A rubber track is tightened by an M20 screw that pushes a spring and idler rearward. Design the wall that this screw works in.

It stands across a track beam, between two side plates 144 mm apart and under a top plate whose underside is 208 mm above the ground. It can be welded to all three. The screw's axis is midway between the side plates, 164 mm up. It pushes with up to 7.5 kN in hard driving and 12.5 kN when a stone jams the track.

A track roller turns close in front. Its axis is 96 mm up and 29 mm ahead of the wall's front face. It is 104 mm across, but only 46 mm across within 40 mm of the middle.

Mud gets everywhere. 40 a year.

The jammed track decides this piece. Taken as a simple beam, 12.5 kN in the middle of 144 mm gives 450 N·m. Through the thread the wall is 74 mm high less the 20 mm hole, so 20 mm of plate has 54 × 20² / 6 = 3600 mm³ and sees 125 MPa. A 12 mm plate would see 347 MPa, with S355 yielding at 355. The 20 mm also gives the M20 thread eight turns, so the wall itself serves as the nut.

The roller shapes the lower edge. At the sides it stays at 148 mm, which clears the roller's treads by 7.5 mm. Only 6 mm of steel would then be left under the thread, so in the middle, over the roller's thin waist, the wall reaches down to 134 mm and leaves 20 mm.

It is laser-cut from S355, tapped, and welded in, with the thread masked from paint.

The model, in CadQuery:

```python
"""Screw wall. Its lower edge clears the front roller's treads.

x runs across the beam from its middle, y up from the ground, and z rearward from the wall's front face.
"""

import cadquery as cq

WAIST_W = 80
BEAM_W = 144
BEAM_Z = 208
RAM_Z = 164
SCREW_WALL_T = 20

half = [(BEAM_W / 2, BEAM_Z), (BEAM_W / 2, RAM_Z - 16), (WAIST_W / 2 - 4, RAM_Z - 16), (20, RAM_Z - 30)]

result = (
    cq.Workplane("XY")
    .polyline(half + [(-y, z) for y, z in half[::-1]])
    .close()
    .moveTo(0, RAM_Z)
    .circle(20 / 2)
    .extrude(SCREW_WALL_T)
)
```
